Light has to cross from a hot lamp house into the optical bench of a spectrophotometer with as little as possible leaking out between them, and without carrying the house's heat into the bench. Measured along the beam from the inner face of the bench's wall, that wall ends at 3.2 mm and has a 16 mm hole, and the house's wall lies from 11.9 to 15.2 mm with a 17 mm hole on the same axis; the light narrows from a 20 mm mirror 82 mm beyond the datum on the house's side to a slit 2 mm high, 83 mm away on the other. The part may be held by the bench only and must not touch the house, carries no load, and is needed 3,000 times a year.

A plain tube held at one end meets the request. It is sawn from standard 5/8 inch aluminium tube, 15.88 mm outside, which needs no further machining and is anodised black against reflections.

In the bench's 16 mm hole this leaves 0.06 mm all round, enough for adhesive, but the wall is too thin to hold the tube straight: at the house's inner face, 13.6 mm from the middle of the bench's wall, it can stray by 13.6 x 0.12 / 3.2 = 0.5 mm. In the house's 17 mm hole it leaves 0.56 mm of air, which that tilt and the play of the house's screws could use up. So the tube is bonded with the house screwed down, and three 0.5 mm shims in this gap centre it until the adhesive has set. Once they are out, no metal carries heat across.

The length is 16 mm. Set about 0.4 mm inside the bench, the tube reaches through the house's wall and ends 0.4 mm beyond its inner face, so only that thin ring is left for light to escape.

The wall is 1 mm, which leaves a bore of 13.88 mm. At the house's end the beam is 20 x 98 / 164 = 12 mm wide, and the slit's height adds just under 1 mm, so it still passes.

CAD program (build123d, mm):

```python
"""Lamp duct. Bonded in the bench's wall, it enters the lamp house without touching it.

z = 0 is its end in the bench, 0.4 mm before the inner face of the bench's wall; z points to the lamp house."""

from math import radians, tan
from build123d import *

DUCT_D = 15.88
DUCT_L = 16
CUT = Mode.SUBTRACT


def pins(points, d, z0, z1, draft=0):
    """Round bosses or holes, d across at z0; they narrow toward z1."""
    h, planes = abs(z1 - z0), [Plane((x, y, z0), (1, 0, 0), (0, 0, z1 - z0)) for x, y in points]
    return [Solid.make_cone(d / 2, d / 2 - h * tan(radians(draft)), h, p) if draft else Solid.make_cylinder(d / 2, h, p) for p in planes]


def pin(d, z0, z1, draft=0, at=(0, 0)):
    return pins([at], d, z0, z1, draft)[0]


steps = [(DUCT_D, 0, DUCT_L)]
bore = DUCT_D - 2

with BuildPart() as part:
    add([pin(*step) for step in steps])
    if bore:
        add(pin(bore, -99, 99), mode=CUT)

result = part.part
```
